This piece tops a stand's column and carries a boom that swings up and down. The datum is the point where the column's axis crosses the level pivot axis.

- The column's top tube, 19.05 mm steel, ends 33 mm below the datum.
- The boom, a 12 mm rod, crosses the datum. Turned upright it must slide down into the tube.
- The boom's clamp has a ring of radial teeth facing this piece: 45 to the circle, 30 degree flanks, radius 15.5 to 21.5 mm, pitch plane 18 mm along the pivot. The clamp sweeps a radius of 26.3 mm.
- An M8 bolt along the pivot ends 47 mm from the datum and takes a 16 mm washer and a wing nut, which needs 12 mm of thread.
- A spring of 11.4 mm outside diameter, 10 mm long when fitted, starts 16 mm along the pivot and parts the teeth.
- Loads: 11.3 N m about the pivot; 300 N straight down.
- Sweat and damp; bright finish.
- Yearly need: 20,000.

The boom has to pass down the column's axis, so nothing may stand above the tube. The head is a plate to one side, on a socket that holds the tube. Zinc die casting forms the teeth, socket and pockets in one shot, with one slide for the socket. Chrome plating follows.

The plate is 6 mm thick and starts 18.7 mm from the axis. The 300 N push acts about 21.7 mm from its middle. That is 6.5 N m on a section some 35 mm wide, or about 31 MPa.

The socket takes 22 mm of tube and has a window for a dimple, so the tube can be swaged in and can't turn. Its top is 29 mm below the pivot, 2.7 mm clear of the swinging clamp. A 14 mm hole lets the boom through and leaves a ledge for the tube's end.

A boss carries the washer 30 mm out, with 4 mm of zinc under it beyond the spring's pocket. Two flutes core out the back of the socket.

The part in CadQuery (millimetres):

```python
"""Boom head. The origin is the datum; y points up the column, and z runs along the pivot toward the wing nut."""

from math import cos, radians, sin, tan
import cadquery as cq

DRAFT = 1.5
CORE_DRAFT = 2
PLAY = 0.2
M8 = 8
SPRING_FITTED = 10
SPRING_POCKET = 12.4
UPPER_D = 19.05
SOCKET, SOCKET_WALL, SOCKET_DRAFT, LEAD_IN, LEAD_ANGLE = 22, 3.3, 0.8, 1.5, 15
DIMPLE_D = 6
BOOM_D = 12
DISC_R, HEAD_PLATE, HEAD_BOSS, HEAD_DROP, HEAD_SOCKET_TOP, HEAD_SOCKET_R = 22, 6, 30, 55, 29, 13
HEAD_BOSS_R, HEAD_SHOULDER, FLUTE_L, FLUTE_W, FLUTE_PITCH = 13, -10, 19, 7.5, 11
TEETH, TEETH_AT, TOOTH_ROOT, TOOTH_TIP, TOOTH_FLANK, TEETH_IN, TEETH_OUT = 45, 18, 0.7, 0.5, 30, 15.5, 21.5
PIVOT_SPRING_FLOOR = 16


def polar(length, angle):
    return length * cos(radians(angle)), length * sin(radians(angle))


def slope(depth, angle):
    return depth * tan(radians(angle))


def downward(z):
    """A sketch plane at height z that extrudes toward -z and keeps y."""
    return cq.Plane(origin=(0, 0, z), xDir=(-1, 0, 0), normal=(0, 0, -1))


HEAD_FACE = TEETH_AT + TOOTH_ROOT


def cored(mouth, inward, d, depth, draft=CORE_DRAFT):
    """A drafted round hole, d across at its floor; it starts at the centre of its mouth and runs inward."""
    return cq.Solid.makeCone(d / 2 + slope(depth, draft), d / 2, depth, cq.Vector(*mouth), cq.Vector(*inward))


def socket_radius(d, above_floor):
    """A socket is cast clear of the largest stock tube."""
    return (d + PLAY) / 2 + slope(above_floor, SOCKET_DRAFT)


def tube_socket(d, depth):  # y runs in from the mouth
    throat = socket_radius(d, depth - LEAD_IN)
    return (
        cq.Workplane("XY", origin=HEAD_MOUTH)
        .polyline([(0, 0), (throat + slope(LEAD_IN, LEAD_ANGLE), 0), (throat, LEAD_IN), (socket_radius(d, 0), depth), (0, depth)])
        .close()
        .revolve(360, (0, 0), (0, 1))
    )


def socket_window(d, depth):
    """Takes the tube's dimple, on the socket's -z side."""
    return cored((0, depth / 2 - HEAD_DROP, -(d / 2 + 2 * SOCKET_WALL)), (0, 0, 1), DIMPLE_D, 2 * SOCKET_WALL + 1, 1)


def tooth_ring(face, count):
    """Radial teeth that stand on the height face and point to -z; tooth and gap are equal on the pitch plane."""
    flank = slope(TOOTH_ROOT, TOOTH_FLANK)
    inside, outside = (slope(r, 90 / TEETH) + flank for r in (TEETH_IN, TEETH_OUT))
    tooth = (
        cq.Workplane(downward(face))
        .polyline([(-TEETH_IN, -inside), (-TEETH_IN, inside), (-TEETH_OUT, outside), (-TEETH_OUT, -outside)])
        .close()
        .extrude(TOOTH_ROOT + TOOTH_TIP, taper=TOOTH_FLANK)
        .val()
    )
    return cq.Workplane("XY").polarArray(0, 0, 360, count).eachpoint(lambda loc: tooth.moved(loc))


HEAD_MOUTH = (0, -HEAD_DROP, 0)


def stowing_hole():
    """Lets the boom down into the upper tube."""
    return cored(HEAD_MOUTH, (0, 1, 0), BOOM_D + 2, HEAD_DROP - HEAD_SOCKET_TOP, 1)


front, half = HEAD_FACE + HEAD_PLATE, HEAD_SOCKET_R + 0.8
shoulder_x, shoulder_y = polar(DISC_R, HEAD_SHOULDER)
socket = (
    cq.Workplane(downward(HEAD_FACE))
    .center(0, -(HEAD_DROP + HEAD_SOCKET_TOP) / 2)
    .rect(2 * half, HEAD_DROP - HEAD_SOCKET_TOP)
    .extrude(HEAD_FACE + HEAD_SOCKET_R, taper=DRAFT)
    .faces("<Z")
    .edges("<X or >X")
    .fillet(HEAD_SOCKET_R - 0.5)
)
plate = (
    cq.Workplane("XY", origin=(0, 0, HEAD_FACE))
    .moveTo(shoulder_x, shoulder_y)
    .threePointArc((0, DISC_R), (-shoulder_x, shoulder_y))
    .lineTo(-half, -HEAD_DROP)
    .lineTo(half, -HEAD_DROP)
    .close()
    .extrude(HEAD_PLATE, taper=2 * DRAFT)
    .faces(">Z")
    .edges()
    .fillet(2.5)
)
boss = cq.Workplane("XY", origin=(0, 0, front)).circle(HEAD_BOSS_R).extrude(HEAD_BOSS - front, taper=35)
flutes = (  # two flutes core out the socket's back
    cq.Workplane(downward(front))
    .center(0, -(HEAD_DROP + HEAD_SOCKET_TOP) / 2)
    .rarray(FLUTE_PITCH, 1, 2, 1)
    .slot2D(FLUTE_L, FLUTE_W, 90)
    .extrude(front - HEAD_SOCKET_R + 1, taper=CORE_DRAFT)
)
head = (
    plate.union(boss)
    .union(socket)
    .cut(flutes)
    .union(tooth_ring(HEAD_FACE, TEETH))
    .cut(cored((0, 0, HEAD_FACE), (0, 0, 1), SPRING_POCKET, PIVOT_SPRING_FLOOR + SPRING_FITTED - HEAD_FACE))
    .cut(cored((0, 0, HEAD_FACE), (0, 0, 1), M8 + PLAY, HEAD_BOSS - HEAD_FACE))
    .cut(stowing_hole())
    .cut(tube_socket(UPPER_D, SOCKET))
    .cut(socket_window(UPPER_D, SOCKET))
)

result = head
```
